Closes the bottom of a gas-filled breaker pole and carries its burst disc and fill valve. Heights count inward from its outer face, positions from the pole's axis.

- Fits a resin bore 130 mm across and 12.3 deep; sealed round the rim by an O-ring 123 × 4.
- A 3 mm steel plate backs it, held by four M8 bolts at (±53, ±53), with a 66 mm window at (-16, 12) and a 14.5 mm hole at (10, -38).
- The burst disc's holder sits over the window: 71.9 across, with a 67.8 nose, 1.5 high, facing out; 7 thick in all. It brings its own seal and must also stay put under vacuum.
- The valve has a 24 mm hexagon seated 4.5 up, a 14 mm shank and a 14 × 2 ring. It may not turn.
- 2.8 bar gauge, up to 13.2 in a fault: 17.5 kN.
- Volume: 3,000 a year.

The backing plate is thin, so the cover itself must be stiff: a 12 mm disc of 6061-T6. A plate blank is turned on its faces and rim, then milled for the two off-centre seats.

The rim is 129.7 mm. Its groove, 123.6 mm in diameter and 5 wide, squeezes the 4 mm ring to 3.2 mm, or 20%. As it seals radially, flexing of the plate does not open it.

The burst disc drops in from the gas side onto a ledge 1.5 mm thick, which the steel plate backs, so pressure only seats it harder. A circlip groove above holds it under vacuum.

The valve's well is 24.2 mm wide and grips two flats of the hexagon. A 1.5 mm deep recess in its floor squeezes the 2 mm ring. The thinnest web, between circlip groove and well, is 1.9 mm.

CAD program (OpenSCAD, mm):

```openscad
// Cover. A stiff plug that leads the gas load to the bolts; it carries the burst disc and the fill valve.

$fn = 240;
eps = 0.01;

WINDOW_AT = [-16, 12];
COVER_D = 130;
COVER_T = 12;
COVER_PLAY = 0.3;
COVER_CHAMFER = 0.5;
COVER_GROOVE_D = 123.6;  // squeezes its ring 20% across the rim
COVER_GROOVE_W = 5;
DISC_D = 72;
DISC_T = 7;
DISC_NOSE_D = 68;
DISC_NOSE = 1.5;
DISC_WELL = 75;
DISC_LEAD = 0.6;
DISC_LEAD_ANGLE = 60;
VALVE_AT = [10, -38];
VALVE_HOLE = 14.5;
VALVE_AF = 24;
VALVE_WELL = [30, VALVE_AF + 0.2, 5.5];  // the well holds the hexagon by two flats
VALVE_FLOOR = 4.5;
VALVE_GLAND_D = 19.2;
VALVE_GLAND = 1.5;
DISC_CLIP = [67, 78, 2.5];
CIRCLIP_PLAY = 0.1;

module rounded_rectangle(width, height, radius) {
    offset(r = radius)
        square([width - 2 * radius, height - 2 * radius], center = true);
}

// The plug with its chamfered top edge and the ring groove in its rim
module plug() {
    r = (COVER_D - COVER_PLAY) / 2;
    groove_r = COVER_GROOVE_D / 2;
    groove_z = (COVER_T - COVER_GROOVE_W) / 2;
    rotate_extrude()
        polygon([
            [0, 0],
            [r, 0],
            [r, groove_z],
            [groove_r, groove_z],
            [groove_r, groove_z + COVER_GROOVE_W],
            [r, groove_z + COVER_GROOVE_W],
            [r, COVER_T - COVER_CHAMFER],
            [r - COVER_CHAMFER, COVER_T],
            [0, COVER_T]
        ]);
}

// Well, gland and through hole of the fill valve
module valve_cut() {
    translate([0, 0, VALVE_FLOOR])
        linear_extrude(COVER_T)
            rounded_rectangle(VALVE_WELL[0], VALVE_WELL[1], VALVE_WELL[2]);
    translate([0, 0, VALVE_FLOOR - VALVE_GLAND])
        cylinder(d = VALVE_GLAND_D, h = VALVE_GLAND + eps);
    translate([0, 0, -eps])
        cylinder(d = VALVE_HOLE, h = VALVE_FLOOR + 2 * eps);
}

// Window, disc seat with its lead-in, circlip groove and well of the burst disc
module disc_cut() {
    lead_h = DISC_LEAD / tan(DISC_LEAD_ANGLE / 2);
    clip_top = DISC_T + DISC_CLIP[2] + CIRCLIP_PLAY;
    rotate_extrude()
        polygon([
            [0, -eps],
            [DISC_NOSE_D / 2, -eps],
            [DISC_NOSE_D / 2, DISC_NOSE],
            [DISC_D / 2, DISC_NOSE],
            [DISC_D / 2, DISC_T - lead_h],
            [DISC_D / 2 + DISC_LEAD, DISC_T],
            [DISC_CLIP[1] / 2, DISC_T],
            [DISC_CLIP[1] / 2, clip_top],
            [DISC_WELL / 2, clip_top],
            [DISC_WELL / 2, COVER_T + eps],
            [0, COVER_T + eps]
        ]);
}

module cover() {
    difference() {
        plug();
        translate(VALVE_AT) valve_cut();
        translate(WINDOW_AT) disc_cut();
    }
}

cover();
```
